Needed 2,000,000 times a year, this latch holds a circuit breaker's pawl and frees it on a fault; it turns with the contact carrier on a 2 mm pin, and up to 18° anticlockwise against it. From that axis, carrier open and angles anticlockwise from rearward, the pawl's pin is 5.5 mm forward and 5 mm up, its toe (8.2 mm from that pin) pushes outward with 9 N at 6.95 mm radius and ends at 207°, a 2.4 mm stop post stands 8.5 mm rearward and 2.7 mm down, a return spring of 4.9 mm bore pushes 5.5 mm out at 228°, and an accessory's pin reaches in 6.5 mm out at -48°. With the carrier closed, some 20° clockwise, a slide waits 11.4 mm rearward and 11 mm down and rises 2.8 mm; above the middle plane the contact arm ends at 0.75 mm, the pawl fills 1.1 to 4.0 mm, and a cover boss starts at 6.5 mm.

A weak release must draw this latch from under a loaded toe. The catch is therefore an arc of 7 mm radius about the latch's own pivot: the toe's 9 N points through the pin, and resists the turn by friction alone.

The toe overlaps the catch by 0.75 mm. The slide lifts a paddle at 11.4 mm, so it clears the catch in 0.75 × 11.4 / 7 = 1.2 mm of its 2.8 mm. The paddle is set at 18.5°, which makes it nearly level when the carrier is closed.

Beyond the catch runs a sickle with an inner radius of 8.5 mm, along which the freed toe swings. A tail 3.2 mm wide meets the stop post after 18°. The paddle is 2.1 mm thick to allow this: at 2.4 mm its upper edge would strike the post first, at 16°, and the latch would fall 2° short of its turn. At 2.1 mm that edge clears the post by 0.1 mm at 18°.

Glass-filled PBT is injection moulded because it holds its size in damp air, and the small overlap depends on that. The 2.9 mm plate has no draft, so the catch stays square to the toe. A 4.2 mm hub carries the spring, and a 1.6 mm peg takes its leg.

CAD program (FreeCAD, mm):

```python
"""Latch."""

import FreeCAD as App
import Part
from FreeCAD import Vector
from math import acos, atan2, cos, degrees, hypot, radians, sin, tan

DRAFT = 0.6
PLAY = 0.1
PIN_BORE = 2.1
THROW = 18.5
UNLATCH = 18
PAWL_PIN = (-5.5, 5)
STOP_POST = (8.5, -2.7)
HUB_R = 2.1
HUB_END = 6.3
POST_R = 1.2
PEG_R = 0.8
CARRIER_TOP = 0.9
LATCH_LOW = 1.1
LATCH_TOP = 4
CATCH_R, CATCH_ANGLE, TAIL_W, PADDLE_DROP = 7, 207, 3.2, 10.65
TRIP_SLOT_R = 6.5
TRIP_HOLE_ANGLE = -48


def polar(radius, angle, centre=(0, 0)):
    return centre[0] + radius * cos(radians(angle)), centre[1] + radius * sin(radians(angle))


def bearing(point):
    return degrees(atan2(point[1], point[0]))


def from_pawl_pin(radius, angle):
    return polar(radius, angle, (-PAWL_PIN[0], -PAWL_PIN[1]))


TOE = from_pawl_pin(CATCH_R - PLAY / 2, CATCH_ANGLE)
LATCH_PEG = polar(5.5, 228)


def plate(edges):
    """A closed outline, drawn at LATCH_LOW, as thick as the latch."""
    return Part.Face(Part.Wire(edges)).extrude(Vector(0, 0, LATCH_TOP - LATCH_LOW))


def profile(corners):
    """A polygon plate from corners (x, y) or (x, y, radius)."""
    points = [Vector(c[0], c[1], LATCH_LOW) for c in corners]
    solid = plate(Part.makePolygon(points + points[:1]).Edges)
    for x, y, radius in [c for c in corners if c[2:]]:
        middle = Vector(x, y, (LATCH_LOW + LATCH_TOP) / 2)
        solid = solid.makeFillet(radius, [e for e in solid.Edges if e.CenterOfMass.distanceToPoint(middle) < 0.01])
    return solid


def slot_arc(centre, radius, start, sweep, width):
    """A plate along an arc, with round ends."""
    end, half = start + sweep, width / 2

    def at(r, angle, middle=centre):
        return Vector(*polar(r, angle, middle), LATCH_LOW)

    start_tip = at(half, start - 90, polar(radius, start, centre))
    end_tip = at(half, end + 90, polar(radius, end, centre))
    inner, outer, mid = radius - half, radius + half, start + sweep / 2
    return plate([
        Part.Arc(at(outer, start), at(outer, mid), at(outer, end)).toShape(),
        Part.Arc(at(outer, end), end_tip, at(inner, end)).toShape(),
        Part.Arc(at(inner, end), at(inner, mid), at(inner, start)).toShape(),
        Part.Arc(at(inner, start), start_tip, at(outer, start)).toShape(),
    ])


def disc(radius, centre=(0, 0)):
    return Part.makeCylinder(radius, LATCH_TOP - LATCH_LOW, Vector(*centre, LATCH_LOW))


def bar(x0, y0, x1, y1, angle):
    """A rectangular plate, turned about the pivot."""
    box = Part.makeBox(x1 - x0, y1 - y0, LATCH_TOP - LATCH_LOW, Vector(x0, y0, LATCH_LOW))
    return box.rotated(Vector(0, 0, 0), Vector(0, 0, 1), angle)


def boss(centre, radius, start, end):
    """A round boss from one level to another, narrowing by the draft."""
    height = abs(end - start)
    tip = radius - height * tan(radians(DRAFT))
    return Part.makeCone(radius, tip, height, Vector(*centre, start), Vector(0, 0, end - start))


tail = bearing(STOP_POST) - 90 + degrees(acos((TAIL_W / 2 + POST_R) / hypot(*STOP_POST))) - UNLATCH
centre = polar(hypot(*PAWL_PIN), bearing(PAWL_PIN) - 9)  # 0.75 of catch; the spring holds it home, whatever the play
trip_hole = polar(TRIP_SLOT_R, TRIP_HOLE_ANGLE)
spoke = profile([(0, 0), (9, 0), (9, 2.4, 1), (0, 3.6, 0.8)])
spoke = spoke.rotated(Vector(0, 0, 0), Vector(0, 0, 1), CATCH_ANGLE)

sickle = slot_arc(centre, 9.4, 182, 75, 1.8)  # the freed pawl slides along this sickle
sickle = sickle.cut(disc(CATCH_R))  # the catch is concentric, so load doesn't turn the latch
latch = sickle.multiFuse([
    spoke.cut(disc(hypot(*TOE) + 0.02, PAWL_PIN)),
    bar(0, -TAIL_W / 2, 10.5, TAIL_W / 2, tail),
    bar(1.5, -PADDLE_DROP, 13, 2.1 - PADDLE_DROP, THROW),  # paddle, thin enough that the tail meets the stop post first
    disc(2.6),
    disc(1.5, trip_hole),
]).removeSplitter()
latch = latch.multiFuse([
    boss((0, 0), HUB_R, LATCH_TOP, HUB_END),
    boss((0, 0), 2.5, LATCH_LOW, CARRIER_TOP),  # steadies the contact arm
    boss(LATCH_PEG, PEG_R, LATCH_TOP, 6.9),
]).removeSplitter()
latch = latch.cut(Part.makeCylinder(PIN_BORE / 2, HUB_END + 1))
latch = latch.cut(Part.makeCylinder(0.7, LATCH_TOP + 1, Vector(*trip_hole, 0)))  # takes an accessory's trip pin

result = latch.removeSplitter()
Part.show(result)
```
